The front caster of a 2.5 kg floor robot swivels on this stem. Heights are in mm above the floor, on the swivel axis.

- Fork: plastic, turns with the stem. Its bore is 3.94 across from 22 to 28.1; below 22 there is a pocket, whose nearest wall stands 3.1 from the axis. In it a roller comes up to 20 at 7.5 off the axis, and to about 19 at 3 off it.
- Chassis: plastic, fixed. Its bore is 4.15 across from 28.2 to 37.
- A DIN 6799 clip, size 3.2 and 0.6 thick, lies on top of the chassis bore and keeps the caster in when the robot is lifted.
- Worst load: 32 N sideways at height 10, when the robot drives the caster against a door sill.
- The caster must swivel freely for life, in damp, dust and hair.
- We need 100,000 a year, at the lowest price.

The sill decides the diameter. 32 N acts 18 mm below the chassis bore, so the stem bends with 580 N mm. At 4 mm across that is 580 / 6.28 = 92 MPa, well below the yield of soft steel, so plain C10C will do.

A headed pin wastes almost no metal at this volume. The head is formed in two blows, the groove is rolled, and 5 µm of zinc keeps off rust.

The head is 5.8 mm across and 1.3 mm thick. It bears on the fork's pocket from below and still clears the roller by more than 1.5 mm. The pocket's wall sets its width. A head 6.2 mm across would have no room there: both would stand 3.1 mm from the axis, so one that is slightly large or off centre would scrape into the plastic as it is pressed home. At 5.8 mm across, 0.2 mm is left. The shank is pressed into the fork with 0.06 mm of interference and turns in the chassis with 0.15 mm of play.

The groove begins at 37.15 mm, just above the chassis bore, so the clip leaves the caster a little end play. A small chamfer leads the stem in.

The model, in build123d:

```python
"""Caster stem. . The groove takes a DIN 6799 3.2 clip."""

import math
from build123d import *

FORK_TOP = 22
STEM_D = 4
STEM_TOP = 37


def outline(corners, grow=0):
    """A face through corners (x, y) or (x, y, radius), with its sides moved outward by grow."""
    if sum(a[0] * b[1] - b[0] * a[1] for a, b in zip(corners, corners[1:] + corners[:1])) < 0:
        corners = corners[::-1]
    spots, bends = [Vector(c[0], c[1]) for c in corners], []
    for k, corner in enumerate(corners):
        come, go = (spots[k] - spots[k - 1]).normalized(), (spots[(k + 1) % len(spots)] - spots[k]).normalized()
        turn = math.atan2(come.cross(go).Z, come.dot(go))
        out = Vector(come.Y + go.Y, -come.X - go.X).normalized()
        tip = spots[k] + out * grow / math.cos(turn / 2)
        r = corner[2] + grow * math.copysign(1, turn) if len(corner) > 2 and corner[2] else 0
        reach = r * abs(math.tan(turn / 2))
        bends.append([tip - come * reach, tip - out * math.copysign(r / math.cos(turn / 2) - r, turn), tip + go * reach] if r > 0.1 else [tip])
    edges = []
    for bend, after in zip(bends, bends[1:] + bends[:1]):
        if len(bend) == 3:
            edges.append(Edge.make_three_point_arc(*bend))
        if (after[0] - bend[-1]).length > 1e-6:
            edges.append(Edge.make_line(bend[-1], after[0]))
    return Face(Wire(edges))


def turned(profile, x=0, y=0, start=0, end=360):
    """A profile of (radius, z) corners revolved about an upright axis."""
    with BuildPart() as feature:
        revolve(Rot(0, 0, start) * Plane.XZ.location * outline(profile), Axis.Z, end - start)
    return feature.solid().moved(Pos(x, y))


r, clip = STEM_D / 2, STEM_TOP + 0.15
with BuildPart() as stem:
    add(turned([(0, FORK_TOP - 1.3), (2.9, FORK_TOP - 1.3, 0.3), (2.9, FORK_TOP), (r, FORK_TOP), (r, clip), (1.6, clip), (1.6, clip + 0.65), (r, clip + 0.65), (r, clip + 2.2), (r - 0.3, clip + 2.5), (0, clip + 2.5)]))

result = stem.part
```
